A push spreader's frame has two round steel legs, and this member ties them together low down and carries the drive's support plate and the stand's lower joint.

- Legs: 25.4 mm outside diameter, axes 460 mm apart, both leaning 30° from vertical in the fore-and-aft plane.
- Each leg has a 6.6 mm hole for an M6 bolt, running sideways on this member's own axis.
- One plate bolts flat against its underside and another on top, with three shared vertical M6 bolts at the middle and 42 mm to each side.
- The stand pushes with up to 530 N fore and aft and 200 N down, spread over those three bolts.
- It must not turn about its own axis.
- It lives in salt spray and is rinsed.
- 20,000 a year.

The stand's push makes this a beam between the legs. I use 25.4 x 1.5 mm tube in S235. The 530 N gives about 84 MPa at the middle. The 200 N down, taken across the bolt holes, gives about 49 MPa. Even added together, that is little more than half of yield.

The tube is sawn to 446 mm and notched at both ends to a 12.8 mm radius, 0.1 mm more than the leg's. The notch's ears reach 5.7 mm past the leg's inner face. Because the notch follows the leg, it also stops the tube from turning, so the end bolts only have to pull it home. The open bore takes a bought M6 threaded end, welded in behind each notch.

The three 6.6 mm holes are drilled at 30° to the line of the notches, so they stand vertical when the notches sit on the leaning legs. The tube is powder coated against the salt.

The model, in CadQuery:

```python
"""Lower cross tube."""

from math import cos, radians, sin
import cadquery as cq

M6_HOLE = 6.6
TUBE_D = 25.4
TUBE_WALL = 1.5
TUBE_BORE = TUBE_D - 2 * TUBE_WALL
FRAME_X = 230
LEG_ANGLE = 30
CROSS_L = 2 * (FRAME_X - 7)
COPE_X = FRAME_X + 0.1
LOWER_COPE_R = 12.8
LOWER_HOLES = [(x, 0) for x in (-42, 0, 42)]

# local x runs along the tube, the normal along the bolts
bolt_plane = cq.Plane(
    origin=(0, 0, 0),
    xDir=(0, 0, 1),
    normal=(cos(radians(LEG_ANGLE)), sin(radians(LEG_ANGLE)), 0),
)

drills = (
    cq.Workplane(bolt_plane)
    .pushPoints(LOWER_HOLES)
    .circle(M6_HOLE / 2)
    .extrude(16, both=True)
)

copes = (
    cq.Workplane("YZ")
    .pushPoints([(0, -COPE_X), (0, COPE_X)])
    .circle(LOWER_COPE_R)
    .extrude(TUBE_D, both=True)
)

result = (
    cq.Workplane("XY")
    .circle(TUBE_D / 2)
    .circle(TUBE_BORE / 2)
    .extrude(CROSS_L / 2, both=True)
    .cut(drills)
    .cut(copes)
)
```
